Two runners carry a 1.8 kg quadcopter on gravel and short grass, where it may touch down while still drifting forward. Each runner passes through two eyes of 8.25 mm bore, 152 mm apart and 8 mm above the ground, and is locked there by set screws. It goes in lengthwise once the eyes are fixed. Soft collars on the runner, centred 17 mm outside each eye's middle, meet the ground and pass on up to 35 N each. Overall length may reach 350 mm, and 1,000 are needed a year.

The eyes call for an 8 mm round section, and a tube saves mass over a rod. With a 1 mm wall its section modulus is 34 mm³, so 35 N at 17 mm from the eye's middle gives only 17 MPa. 6063-T6 is ample and resists weather once anodised.

A runner that ended square at the front would dig into grass, so the front turns up by 28 degrees on a 50 mm radius and ends in a 22 mm straight toe, about 16 mm higher than the rest. That radius is more than six times the diameter, gentle enough for a thin wall.

There is only this one bend. The remaining 260 mm is straight, so the rear end can be fed through both eyes from the front, and both collars can be pushed on from that end, the front one before the tube goes in.

CAD program (build123d, mm):

```python
"""Skid."""

from build123d import *

SKID_D = 8
SKID_WALL = 1
SKID_STRAIGHT = 260
SKID_BEND_R = 50
SKID_BEND = 28
SKID_TOE = 22
SKID_TIP = Pos(0, -SKID_STRAIGHT, SKID_BEND_R) * Rot(-SKID_BEND, 0, 0) * Pos(0, -SKID_TOE, -SKID_BEND_R) * Rot(90, 0, 0)

with BuildPart() as skid:
    with BuildSketch(Plane.XZ) as tube:
        Circle(SKID_D / 2)
        Circle(SKID_D / 2 - SKID_WALL, mode=Mode.SUBTRACT)
    extrude(amount=SKID_STRAIGHT)
    revolve(Pos(0, -SKID_STRAIGHT, 0) * tube.sketch, Axis((0, -SKID_STRAIGHT, SKID_BEND_R), (-1, 0, 0)), SKID_BEND)
    with BuildSketch(Plane(SKID_TIP)):
        Circle(SKID_D / 2)
        Circle(SKID_D / 2 - SKID_WALL, mode=Mode.SUBTRACT)
    extrude(amount=-SKID_TOE)

result = skid.part
```
